- Needed: 100 a year, as the cover of a battery bay in the flat belly of a stair-climbing robot.
- Bay: 117 × 166.5 mm; its centre is the datum, X along the short side.
- The hull has M3 nuts at (±48, ±88.5) and (±63.5, 0). Foam with 1 mm steel stop rings, 7 mm across, lies between hull and cover.
- A 2.4 kg battery rests on the inner face, on thin foam.
- The hull's underside is 50 mm above the ground, and 35 mm must stay free.
- Stair edges slide along the outer face, at worst with the whole loaded robot, 30 kg, on it. Screw heads must not catch on them.
- Users take it off with a hex key to change the battery.

A flat plate is enough, because the stop rings and the foam do the locating and sealing. I use 3 mm 5052, laser-cut and powder coated. At 142 × 190 mm it overlaps the bay by 12.5 mm at the ends and 11.75 mm at the sides, which holds the foam and the screws. With 300 N on a stair edge across its middle, the plate sees about 300 × 127 / 4 / (190 × 3² / 6) = 33 MPa, far below yield.

Stair edges scrape along the outside, so the M3 screws are countersunk. The sinks are 6.72 mm wide in 3.4 mm holes and about 1.7 mm deep, leaving 1.3 mm of straight hole under each head. The holes are drilled and sunk in one jig, so that the cones sit true to them. The corners have a 4 mm radius.

With the 1 mm gap the plate's face lies 4 mm below the hull, 46 mm above the ground. By itself, its square edge is a 4 mm step that a stair can catch. A bevel on the plate can't cure this, as the 1 mm gap would still leave an upright step. So I ask the hull's designer for an aluminium ramp at each end of the cover, 190 mm long and 15 mm wide, 1 mm from the plate's edge. Each rises from 1 mm to 4 mm toward the cover, and is welded to the hull along its thin edge and ground smooth there. The front ramp crosses stud heads in the hull's floor, so these must be clinched in flush before it is welded on. The ramps belong to the hull, and the model below is the plate alone; on a hull without them a stair can still catch it.

CAD program (CadQuery, mm):

```python
"""Hatch. Its outer face is on top."""

import cadquery as cq

SHEET = 3
HATCH_L = 142
HATCH_W = 190
HATCH_SCREWS = [(x, y) for x in (-48, 48) for y in (88.5, -88.5)] + [(-63.5, 0), (63.5, 0)]
HATCH_SINK = 6.72  # ISO 10642 M3
CLEAR = {3: 3.4, 4: 4.5, 5: 5.5}  # clearance holes

hatch = (
    cq.Workplane("XY")
    .rect(HATCH_L, HATCH_W)
    .extrude(SHEET)
    .edges("|Z")
    .fillet(4)
    .faces(">Z")
    .workplane(origin=(0, 0, SHEET))
    .pushPoints(HATCH_SCREWS)
    .cskHole(CLEAR[3], HATCH_SINK, 90)
)

result = hatch
```
